The cargo bay of a delivery robot needs a closed right side, so that parcels don't reach the outer cover. It lies on an aluminium frame 640 mm long and 409 mm high, of 20 mm square tube. From the frame's lower front corner (along, up), pilots for 4.2 mm screws are at 10 and 630 along, each at 55, 195 and 355 up, and at 170, 290 and 470 along, 10 up. Cover posts of 12 mm diameter stand on the frame at 10 and 630 along, 95 and 255 up, and at 120, 370 and 570 along, 399 up. Five more posts are to be held here by M5 screws: (50, 47), (320, 47), (590, 47), (320, 122) and (320, 228). A 20 kg parcel leans on it with 34 N on a slope. Damp air; 20 a year.

Everything it touches lies in one plane, so a flat sheet is enough and no fold is needed. I use 2 mm 5052-H32, laser-cut: it resists damp and matches the aluminium frame's heat movement. The sheet is 640 × 408 mm, so all four edges are backed by tube.

Nine 5.5 mm holes take the 4.2 mm frame screws. The 1.3 mm of play absorbs what welding leaves in the frame. The same 5.5 mm suits the M5 screws of the five posts that stand on the sheet.

The seven posts on the frame pass through 14 mm holes, with 1 mm of clearance all round. They bear on the tube itself, so loads on those cover posts don't pull on the liner. A parcel's 34 N is a light load for a sheet held along its ends and sill.

The model, in build123d:

```python
"""Liner. Closes the bay's right side; it lies on the sill, the posts and the top rail.

y runs along the frame and z up; the frame's lower front corner is at y = 80, z = 405, and its outer face at x = -250.
"""

from build123d import *

LENGTH = 800
TUBE = 20
SHEET = 2
RAIL_X, POST_Y, SILL_Z, TOP_Z = 240, (90, 710), 415, 804  # centre lines
RAIL_OUT = RAIL_X + TUBE / 2
BOX_Y = (POST_Y[0] - TUBE / 2, POST_Y[1] + TUBE / 2)
TRAY_Z = TOP_Z + TUBE / 2
POST_BOSS_Z, TOP_BOSS_Y = (500, 660), (200, 450, 650)
LINER_BOSSES = [(130, 452), (400, 452), (670, 452), (400, 527), (400, 633)]
LINER_SCREW_Z = (460, 600, 760)
LINER_SCREW_Y = (250, 370, 550)
FLOAT = 5.5  # a sheet's hole for a screw into the welded frame, whose pilots are drilled in a jig after welding
SILL_L = BOX_Y[1] - BOX_Y[0]
LINER_SCREWS = [(y, z) for y in POST_Y for z in LINER_SCREW_Z] + [(y, SILL_Z) for y in LINER_SCREW_Y]
BOSSES = [(y, z) for y in POST_Y for z in POST_BOSS_Z] + [(y, TOP_Z) for y in TOP_BOSS_Y]

low = SILL_Z - TUBE / 2 + 1
with BuildPart() as liner:
    with BuildSketch(Plane.YZ.offset(-RAIL_OUT)):
        with Locations((LENGTH / 2, (low + TRAY_Z) / 2)):
            RectangleRounded(SILL_L, TRAY_Z - low, 3)
        with Locations(*LINER_SCREWS, *LINER_BOSSES):
            Circle(FLOAT / 2, mode=Mode.SUBTRACT)
        with Locations(*BOSSES):
            Circle(7, mode=Mode.SUBTRACT)
    extrude(amount=-SHEET)

result = liner.part
```
